- Job: one of four supports that carry the upper half of a driverless vehicle on its floor plate.
- Below: the floor plate, mild steel, 10 mm thick, part of a welded chassis.
- Above: a flat steel plate 8 mm thick, its underside 207 mm over the floor plate. On the support's axis it has a countersunk hole for an M10 screw from above, which reaches 17 mm below the plate.
- The plate comes off for service; the floor plate never does.
- Load on the worst one, with the robot arm above stretched out: 1 kN down or 0.5 kN up. Braking adds 0.1 kN sideways at the top.
- Dry indoor halls.
- 240 a year.

The support needs a permanent foot, a removable top and little strength. I take S235 round bar, 40 mm in diameter, saw it to 207 mm and weld it to the floor plate.

Stress doesn't set the size. 100 N at the top bends the foot with 20.7 N m, and 20,700 / 6,283 = 3 N/mm². The diameter gives a weld 126 mm long and a broad seat for the plate round its screw hole.

A tube would be lighter but would need a welded plug for the thread. In solid bar I simply tap M10 into the upper end, 20 mm deep. The screw uses 17 mm of that, and the hole is drilled 3.75 mm deeper for the tap's run-out.

Round bar also needs no turning to line it up before welding. It is coated together with the chassis.

The part in CadQuery (millimetres):

```python
"""Pillar."""

import cadquery as cq

PITCH = {10: 1.5}
RUN_OUT = 2.5  # pitches drilled beyond a blind thread
CABINET_Z0 = 256
BASE_T = 6
HULL_Z0 = 25
FLOOR_T = 10
TOP_PLATE_T = 8
PILLAR_D = 40
PILLAR_BOLT = 10
PILLAR_THREAD = 20
TOP_PLATE_Z = CABINET_Z0 - BASE_T - TOP_PLATE_T
FLOOR_TOP = HULL_Z0 + FLOOR_T

PILLAR_H = TOP_PLATE_Z - FLOOR_TOP

pitch = PITCH[PILLAR_BOLT]

pillar = (
    cq.Workplane("XY")
    .circle(PILLAR_D / 2)
    .extrude(PILLAR_H)
    .faces(">Z")
    .workplane()
    .cboreHole(
        PILLAR_BOLT - pitch,
        PILLAR_BOLT,
        PILLAR_THREAD,
        depth=PILLAR_THREAD + RUN_OUT * pitch,
    )
)

result = pillar
```
